- The mounting on a robot's wrist to which customers fix their tools.
- Datum: the tool face, level, 35 mm under the wrist axis; x ahead of that axis, z up.
- Two wrist plates, 32 mm apart inside, hold it from the sides up to x = 20, with M4 screws at x = −6 and 12, z = 8.
- A 16 mm sleeve sits above it on the wrist axis, between two washers 24 mm across and 2.5 mm thick.
- Tools lap over it from x = 20.5 and come down to the datum level from x = 92.5. They have M4 clearance holes at x = 28, 55 and 82, y = ±9.5, and 4 mm dowel holes at x = 36 and 74 on the centre line.
- Load at x = 113: 5 kg, and 332 N at the drives' peak.
- Tools are changed often. 300 a year.

The plate needs a tall root for side screws and a thin tongue that tools lap over. I mill that step from 6061-T6 bar, so face, threads and dowel holes come from one piece and stay square.

The root is 16 mm high and 32 mm wide, which fills the space between the wrist plates. It takes M4 threads 11.5 mm deep from each side and stays 11 mm under the sleeve and 7 mm under the washers.

The tongue is 6 mm thick and runs to x = 92. It is weakest at the first pair of screw holes, where 24 mm of width is left. The peak load gives 332 × 85 / 144 mm³ = 196 MPa there, below the yield of 240; 5 kg at rest gives 29 MPa.

Six M4 threads hold the tool. Two 4 mm dowels, pressed in 38 mm apart, bring it back to the same place after a change. The surface stays bare.

CAD program (FreeCAD, mm):

```python
"""Tool plate."""

import FreeCAD as App
import Part
from FreeCAD import Vector

PITCH = {3: 0.5, 4: 0.7, 5: 0.8, 6: 1, 8: 1.25}
PRESS = 0.03
WRIST_IN = 16
WRIST_TOE = 20
TOOL_TONGUE = 6
TOOL_ROOT = -16
TOOL_ROOT_HEIGHT = 16
TOOL_END = 92
TOOL_ROOT_SCREWS, TOOL_HOLES = (-6, 12), [(x, y) for x in (28, 55, 82) for y in (-9.5, 9.5)]
TOOL_DOWEL = 4
TOOL_DOWELS = [(36, 0), (74, 0)]
BOTH = (1, -1)


def through(d, x, y):
    """A hole through the tongue."""
    return Part.makeCylinder(d / 2, TOOL_TONGUE + 2, Vector(x, y, -1))


def blind(point, way, d, depth):
    """A hole into a face whose outside lies that way."""
    return Part.makeCylinder(d / 2, depth, point, way * -1)


def tapped(point, way, d, depth):
    """A blind thread; its drill goes three pitches deeper."""
    return [blind(point, way, d, depth), blind(point, way, d - PITCH[d], depth + 3 * PITCH[d])]


def make_tool_plate():
    """x ahead of the wrist axis, z up from the tool face; tools are dowelled and screwed on its tongue."""
    outline = [(TOOL_ROOT, 0), (TOOL_END, 0), (TOOL_END, TOOL_TONGUE), (WRIST_TOE, TOOL_TONGUE), (WRIST_TOE, TOOL_ROOT_HEIGHT), (TOOL_ROOT, TOOL_ROOT_HEIGHT)]
    points = [Vector(x, -WRIST_IN, z) for x, z in outline]
    profile = Part.Face(Part.makePolygon(points + points[:1]))
    plate = profile.extrude(Vector(0, 2 * WRIST_IN, 0))

    holes = [through(4, x, y) for x, y in TOOL_HOLES]
    holes += [through(TOOL_DOWEL - PRESS, x, y) for x, y in TOOL_DOWELS]
    for side in BOTH:
        for x in TOOL_ROOT_SCREWS:
            holes += tapped(Vector(x, side * WRIST_IN, TOOL_ROOT_HEIGHT / 2), Vector(0, side, 0), 4, 11.5)
    for hole in holes:
        plate = plate.cut(hole)
    return plate.removeSplitter()


result = make_tool_plate()
Part.show(result)
```
